- Blanks off an unused port at each end of a row of water valves.
- All depths are from the port's mouth. The bore is 17.1 mm down to 11.5 mm, then 14.5 mm further in; the mouth flares to 18.3 mm.
- Seal: O-ring 14 × 1.78, seated against the step at 11.5 mm.
- Retention: a wire clip of 1.6 mm wire enters through slots centred 5.1 mm deep. Its legs are 13.8 mm apart inside.
- Cold to warm water, 8.6 bar, so 198 N on the 17.1 mm bore.
- A plumber must be able to take it out once the clip is off.
- Two per fixture, 1,200 a year.

The load is 198 N outward, and the clip has to catch it. So the plug has a groove 13.8 mm across and 2 mm wide at the clip's depth, with 2.9 mm of solid land between groove and seal to bear on the wire.

In front of this 16.8 mm land, a 14.2 mm nose carries the O-ring and enters the narrower bore. Both diameters run with about 0.15 mm of play a side and keep the plug straight, and the ring is squeezed by about 18%.

It is injection moulded in acetal, which slides out easily and takes up little water. A solid plug would be nearly 17 mm thick and would sink as it cools. A 10 mm hollow from the wet end leaves 2 mm under the groove and 3 mm at the closed end. The 20 mm head stays 0.5 mm off the port, so a thin blade can start the plug out, and it stops the plug from going in too far.

The part in CadQuery (millimetres):

```python
"""End plug, head up. Z runs outward along the port's axis; the port's mouth is at z = 31.5 (SOCKET_END), and depths count down from there."""

from math import radians, tan
import cadquery as cq

VALVE_PITCH = 64
DRAFT = 0.8
SOCKET_END = 31.5
NOSE_D, NOSE_TIP, LAND_D, LAND_AT, SPIGOT_BORE = 14.2, 17.5, 16.8, 22.5, 10  # the nose carries an O-ring 015
GROOVE_D = 13.8
GROOVE_AT = 26.4
GROOVE_W = 2
PLUG_R, PLUG_T = 10, 2


def profile(*points):
    """Half section (radius, height) of a round piece."""
    return cq.Workplane("XZ").polyline(points).close()


def spigot(end):
    """Outside of what plugs into a port, along the port's axis."""
    a, b = GROOVE_AT - GROOVE_W / 2, GROOVE_AT + GROOVE_W / 2
    return profile((0, NOSE_TIP), (NOSE_D / 2 - 0.5, NOSE_TIP), (NOSE_D / 2, NOSE_TIP + 1), (NOSE_D / 2, LAND_AT), (LAND_D / 2, LAND_AT), (LAND_D / 2, a),
                   (GROOVE_D / 2, a), (GROOVE_D / 2, b), (LAND_D / 2, b), (LAND_D / 2, end), (0, end))


def spigot_bore(end):
    return profile((0, NOSE_TIP), (SPIGOT_BORE / 2, NOSE_TIP), (SPIGOT_BORE / 2 - (end - NOSE_TIP) * tan(radians(DRAFT)), end), (0, end))


z = VALVE_PITCH / 2
head = profile((0, z), (PLUG_R, z), (PLUG_R, z + PLUG_T), (0, z + PLUG_T + 0.5))
plug = (
    spigot(z).revolve(360, (0, 0, 0), (0, 1, 0))
    .union(head.revolve(360, (0, 0, 0), (0, 1, 0)))
    .cut(spigot_bore(SOCKET_END).revolve(360, (0, 0, 0), (0, 1, 0)))
)

result = plug
```
